We need the upright of a pedestal that carries a welding robot arm; 300 a year. Take the pedestal's vertical axis and the floor plate's upper face as datum. The top plate's underside is 568 mm above it. Four ribs, each 12 mm thick, brace the upright from front, rear, left and right.

The top plate has through holes that must stay open and clear of any joint. The nearest is 8 mm across, at x −92, y 122. M16 threads lie at x −66, y ±128.

The arm weighs about 2.2 kN. Its drives put up to 2,600 N m of tilt and 2,400 N m of twist into the top. The tool works 2 m out, so small angles matter more than stress. The shop is dry, with spatter and dust.

Twist and tilt come from every direction, so a closed square section suits, and its flat sides give the ribs a seat. I take standard 200 × 200 × 6 tube in S235, sawn square to 568 mm. It needs no other work before welding.

Tilt gives 2,600 N m / 280 cm³ = 9 MPa. Twist gives 2,400 N m / (2 × 194² × 6 mm³) = 5 MPa. Strength is no issue. Under the full twist the tube turns about 0.0004 rad, or 0.8 mm at 2 m, and only at the drive's peak. An open section of the same weight would twist far more.

The side is at 100 mm and the nearest hole's edge at 118, which leaves 18 mm for the weld. The corners are rounded 15 mm outside and 9 inside.

CAD program (OpenSCAD, mm):

```openscad
// Column.

$fn = 96;

PEDESTAL_HEIGHT = 600;
PLATE = 16;
COLUMN = 200;
COLUMN_WALL = 6;
COLUMN_CORNER = 15;
COLUMN_HEIGHT = PEDESTAL_HEIGHT - 2 * PLATE;

module rounded_square(size, r) {
    offset(r = r)
        square(size - 2 * r, center = true);
}

linear_extrude(height = COLUMN_HEIGHT)
    difference() {
        rounded_square(COLUMN, COLUMN_CORNER);
        rounded_square(COLUMN - 2 * COLUMN_WALL, COLUMN_CORNER - COLUMN_WALL);
    }
```
